Two rows of 3 mm balls, 23.2 mm apart, roll between the intermediate and inner members of a server slide, and this piece keeps them spaced while it moves 162.5 mm, half the inner member's travel. Measured on the intermediate member from its front tab's stop face, a rear tab at 351.5, which reaches 8.3 mm below the centreline, bounds the run; the ball centres lie 5.6 mm from that member's web, a buffer passes 1.1 mm from the web, and a 9 mm wide leaf on the centreline and a narrow cam tab 2.2 to 3.4 mm above it reach to the web, the cam's front edge at 464 when closed and moving up to 330. With the slide right out, 349 N hangs 50 mm ahead of the front tab; the raceways are greased and 200,000 pieces are needed a year.

The two tabs leave 351.5 − 162.5 = 189 mm, so I make it 187 long with 1 mm of slack at each end. Only 1.1 mm is free beside the web, which suits 0.5 mm DC01 strip, stamped flat and bent twice into a shallow channel whose legs pass through the ball centres.

The hanging load tips the slide, so the balls belong at the ends: eight at each end of each row, at 5 mm pitch, with group centres 145 mm apart. The front group then takes 349 × 217 / 145 = 522 N, on average 65 N a ball. Pockets are 3.1 mm, and small lips staked up beside each ball stop it from falling out.

A notch 10 mm wide and 54 deep in the rear end lets the cam through. Right out it has 5 mm to spare, and still 1 mm when the cam has moved the full 330, as the front tab stops the retainer after its 1 mm of slack.

CAD program (CadQuery, mm):

```python
"""Inner retainer.

x runs back from its own front end; z = 0 is its face toward the intermediate web, and its legs hang toward -z.
FRONT_STOP, SLIDE_END and CAM are places on the closed slide, counted from 12 mm before the front tab's stop face.
"""

from math import cos, radians, sin
import cadquery as cq

HEIGHT = 37
T = 1.5
R = 1.2
CAGE_T = 0.5
BALL, BALL_PITCH, POCKET, STAKE_WIDTH, STAKE_DEPTH = 3, 5, 3.1, 1.1, 0.15
INNER_GROUP = 8
CROWN, FLANK = 0.05, 30  # raceway: its radius over the ball's, and half its angle
BALL_PLAY = 0.01  # at each raceway; balls are graded to suit
GROOVE = BALL / 2 + BALL_PLAY + CROWN
SLIDE_END = 526
INNER_TRAVEL = 325
MIDDLE_BACK = -0.6
CAGE_GAP, CAGE_SLACK = 0.3, 1  # retainers from the intermediate web, and from the tabs that keep them in step
SIN, COS = sin(radians(FLANK)), cos(radians(FLANK))
OUTER_ROW = HEIGHT / 2 - T - BALL / 2 - BALL_PLAY  # y and z of the ball rows
OUTER_ROW_Z = MIDDLE_BACK - R - T - (GROOVE + R + T) * SIN
INNER_ROW = OUTER_ROW + 2 * CROWN - (2 * GROOVE + T) * COS
INNER_ROW_Z = OUTER_ROW_Z - (2 * GROOVE + T) * SIN
FRONT_STOP = 12
INNER_CAGE = SLIDE_END - INNER_TRAVEL - FRONT_STOP - 2 * CAGE_SLACK
INNER_CAGE_AT = (FRONT_STOP + CAGE_SLACK + INNER_TRAVEL / 2, 0, MIDDLE_BACK - T - CAGE_GAP)
BUFFER_GIVE = 5
LEAF_WIDTH = 9
CATCH_PIVOT = (495, 4.1)
CATCH_PEAK = (-16.5, -1.9)
CAM, CAM_LENGTH = CATCH_PIVOT[0] + CATCH_PEAK[0] + 0.5, 6  # the inner member's cam tab: its middle when closed, and its length


def block(length, width, height, top, radius):
    """A bar along x, hanging from z = top, with its two long upper edges rounded."""
    return (
        cq.Workplane("XY", origin=(0, 0, top - height))
        .box(length, width, height, centered=(False, True, False))
        .edges("|X and >Z")
        .fillet(radius)
    )


def channel(length, width, height, t):
    """A symmetric section along x with its web's back on z = 0."""
    return block(length, width, height, 0, 2 * t).cut(block(length, width - 2 * t, height - t, -t, t))


def pockets(length, group):
    front = [BALL + 0.5 + i * BALL_PITCH for i in range(group)]
    return front + [length - x for x in reversed(front)]


def retainer(length, row, deep, group, fork, staked):
    """fork: depth and width of the notch in its rear end. Lips are staked up beside each ball, and hold it."""
    r, wall, high = POCKET / 2, CAGE_T / 2, CAGE_T / 2 + 0.4
    along = pockets(length, group)

    part = channel(length, 2 * (row + wall), deep + r + CAGE_T + 0.05, CAGE_T)

    notch = (
        cq.Workplane("XY", origin=(length, 0, 0))
        .box(2 * fork[0], fork[1], 2 * CAGE_T)
        .edges("|Z")
        .fillet(1)
    )
    part = part.cut(notch)

    holes = (
        cq.Workplane("XZ", origin=(0, row + CAGE_T, 0))
        .pushPoints([(x, -deep) for x in along])
        .circle(r)
        .extrude(2 * (row + CAGE_T))
    )
    part = part.cut(holes)

    if staked:
        seats = [(x, y, -deep) for x in along for y in (row, -row)]
        grooves = (
            cq.Workplane("XY")
            .pushPoints([(x, y + side, z) for x, y, z in seats for side in (wall, -wall)])
            .box(BALL_PITCH, 2 * STAKE_DEPTH, STAKE_WIDTH)
        )
        part = part.cut(grooves)

        lip = [(r + 0.2, -high), (r + 0.2, high), (r - 0.15, high), (r, wall), (r, -wall), (r - 0.15, -high)]
        lips = (
            cq.Workplane("XY", origin=(0, 0, -STAKE_WIDTH / 2))
            .polyline(lip)
            .close()
            .extrude(STAKE_WIDTH)
            .mirror("YZ", union=True)
            .val()
        )
        part = part.union(cq.Workplane("XY").pushPoints(seats).eachpoint(lambda loc: lips.moved(loc), True))
    return part


staked = True

fork = (SLIDE_END - CAM + CAM_LENGTH / 2 + BUFFER_GIVE - CAGE_SLACK, LEAF_WIDTH + 1)  # clear of the cam while the buffer gives

result = retainer(INNER_CAGE, INNER_ROW, INNER_CAGE_AT[2] - INNER_ROW_Z, INNER_GROUP, fork, staked)
```
